Small swinging blade for a robotic mower, three per machine, so 30,000 a year before spares.

- It hangs under a disc on a screw whose shoulder is 5.4 mm across and 1.2 mm long, 70.5 mm from the disc's axis. It must turn freely there.
- The disc spins at 3,000 rpm in one direction. The three blades together must sweep a circle at least 200 mm across.
- Guard pegs stand on a circle of radius 120.5; at the blade's height their inner sides are at radius 117.5. The blade must miss them in every position it can swing to.
- When it meets a stone it has to fold back, and hit with little energy.
- It cuts young grass daily, often wet, and is left outdoors.
- Owners replace it with a screwdriver; a second life from each blade is wanted.

Light weight decides most of this. Thin steel carries little energy into a stone and cuts young grass with little power. I take 0.61 mm sheet, 45 x 18 mm, which weighs about 3 g. It pulls on its screw with 0.0031 x 0.0825 x 314² = 25 N, and that loads the section at the hole to only some 4 MPa. On the 1.2 mm shoulder it keeps 0.6 mm of play, so it swings even when dirty.

Two 5.6 mm holes lie 24 mm apart. Hung on either one, the tip runs at radius 105. Turned end for end, the unused long edge leads, which is the second life. While swinging, the furthest corner reaches about 106 mm, 11 mm short of the pegs.

Stainless 420 resists wet grass and can be hardened. The blades are blanked soft, hardened to 50 HRC, then ground at 15° along both long sides, with the sharp edge at the lower face.

The part in CadQuery (millimetres):

```python
"""Blade, drawn about its own middle with its lower face at z = 0. The disc's axis is 82.5 mm away along x."""

import math
import cadquery as cq

BLADE = (45, 18, 0.61)
BLADE_HOLES, BLADE_HOLE_D = 24, 5.6
BLADE_BEVEL = 15


def tan(degrees):
    return math.tan(math.radians(degrees))


length, width, t = BLADE
run = t / tan(BLADE_BEVEL)
blade = (
    cq.Workplane("YZ")
    .polyline([(-width / 2, 0), (width / 2, 0), (width / 2 - run, t), (run - width / 2, t)])
    .close()
    .extrude(length / 2, both=True)
)
holes = (
    cq.Workplane("XY")
    .pushPoints([(-BLADE_HOLES / 2, 0), (BLADE_HOLES / 2, 0)])
    .circle(BLADE_HOLE_D / 2)
    .extrude(2 * t, both=True)
)

result = blade.cut(holes)
```
